Needed: 300 gears a year, to join a robot's shoulder motor to its reducer. The datum is the motor's flange face, and distances run along the shaft.

The motor shaft is 22 mm across and 35 mm long, with a 6 mm key and an M6 thread in its end; a pilot stands out 5 mm round it. The reducer has two driven gears on opposite sides of the shaft's axis, each 40 mm from it. They have 60 teeth of module 1, 20° pressure angle, and lie between 56.5 and 64 mm. Their tips come within 9 mm of the axis. From 65 mm on, the reducer's carrier surrounds the axis with a 26 mm bore.

The input must turn them both at once. It transmits 15.5 N m at peak, reversing, at up to 3,490 rpm, in grease. The arm's weight normally keeps the teeth on one flank.

The centre distance fixes 20 teeth of module 1, with a 22 mm tip. That is no larger than the motor shaft, so the teeth cannot sit round it. I put them ahead of it on a 16 mm stem, under the 17.5 mm root, so the hob runs out over it. The hob may be 40 mm across at most: it then reaches 15.4 mm back from the teeth at the hub's face, which is 16.5 mm away. A 50 mm hob would reach 17.6 mm and cut into the hub.

The stem has a 6.6 mm hole for the M6 end screw. At 15.5 N m its shear stress is 15,500 x 8 / 6,248 = 20 MPa. The teeth work harder: two contacts share 15.5 / 0.010 = 1,550 N, and 775 / (7.5 x 1 x 0.32) gives 323 MPa in bending. That calls for case-hardened 16MnCr5.

The 36 mm hub grips the shaft from 8 mm on, clear of the pilot. The teeth, from 55.5 to 66 mm, cover the driven gears fully. Hobbing comes before hardening, with the teeth 0.06 mm thin. The keyway runs out into a groove at the end of the bore.

CAD program (FreeCAD, mm):

```python
"""Shoulder input gear."""

import math
import FreeCAD as App
import Part
from FreeCAD import Vector

LEAD = 0.5  # lead-in chamfer

# servo
shaft = 22
shaft_l = 35
key = 6
hole = 6.6  # clears the screw in the shaft's end

# gear
module = 1
teeth = 20
backlash = 0.06  # of the module, off the input gear, whose teeth are hardened after hobbing
z0, z1 = 55.5, 66  # from, to

hub_d = 36
hub = (8, 39)
stem = module * (teeth - 4)

key_depth = shaft / 2 + 2.8  # from the axis to the floor of the hub's keyway
relief = 2 * key_depth + 1  # the groove at the end of the bore: it is deeper than the keyway, which runs out into it
CHIP_ROOM = 4  # the width of that groove


def polar(r, angle):
    return Vector(r * math.cos(math.radians(angle)), r * math.sin(math.radians(angle)), z0)


def corners(profile):
    """A turned section (diameter, z), or (diameter, z, chamfer), as points on XZ with the chamfers cut."""
    spots, out = [Vector(p[0] / 2, 0, p[1]) for p in profile], []
    for k, (p, here) in enumerate(zip(profile, spots)):
        if len(p) > 2:
            for n in (spots[k - 1], spots[(k + 1) % len(spots)]):
                out.append(here + (n - here).normalize() * p[2])
        else:
            out.append(here)
    return out


def turned(profile):
    """A turned piece: its half section, revolved about z."""
    points = corners(profile)
    face = Part.Face(Part.makePolygon(points + points[:1]))
    return face.revolve(Vector(0, 0, 0), Vector(0, 0, 1), 360)


def gear_face():
    """An involute gear of 20 degrees, with a tooth on +x."""
    r = module * teeth / 2
    base, root, tip = r * math.cos(math.radians(20)), r - 1.25 * module, r + module

    def involute(radius):
        a = math.acos(min(base / radius, 1))
        return math.degrees(math.tan(a) - a)

    def half(radius):
        return math.degrees((math.pi / 2 - backlash) * module / (2 * r)) + involute(r) - involute(radius)

    low = max(base, root + 0.3 * module)
    foot = half(low) + math.degrees(0.22 * module / root)
    edges = []
    for k in range(teeth):
        middle = 360 * k / teeth
        a, b = [[polar(radius, middle + way * half(radius)) for radius in (low, (low + tip) / 2, tip)]
                for way in (-1, 1)]
        start, end = polar(root, middle - foot), polar(root, middle + foot)
        following = polar(root, middle + 360 / teeth - foot)
        edges += [
            Part.makeLine(start, a[0]),
            Part.Arc(a[0], a[1], a[2]).toShape(),
            Part.makeLine(a[2], b[2]),
            Part.Arc(b[2], b[1], b[0]).toShape(),
            Part.makeLine(b[0], end),
            Part.makeLine(end, following),
        ]
    return Part.Face(Part.Wire(edges))


# The head is a cone that carries the lead-in chamfer of the teeth down past their tips
head_d = module * (teeth + 2) - 2 * LEAD
gear = turned([
    (shaft, hub[0], LEAD),
    (hub_d, hub[0], LEAD),
    (hub_d, hub[1], 2),
    (stem, hub[1]),
    (stem, z0),
    (head_d + 2 * (z1 - z0), z0),
    (head_d, z1),
    (hole, z1),
    (hole, shaft_l),
    (relief, shaft_l),
    (relief, shaft_l - CHIP_ROOM),
    (shaft, shaft_l - CHIP_ROOM),
])
# Half a tooth round, so that the seam of the cone falls in a gap
gear.rotate(Vector(0, 0, 0), Vector(0, 0, 1), 180 / teeth)

gaps = Part.makeBox(60, 60, z1 - z0, Vector(-30, -30, z0))
gaps = gaps.cut(gear_face().extrude(Vector(0, 0, z1 - z0)))
gear = gear.cut(gaps)

keyway = Part.makeBox(key_depth, key, shaft_l - CHIP_ROOM - hub[0], Vector(0, -key / 2, hub[0]))
gear = gear.cut(keyway)

result = gear.removeSplitter()
Part.show(result)
```
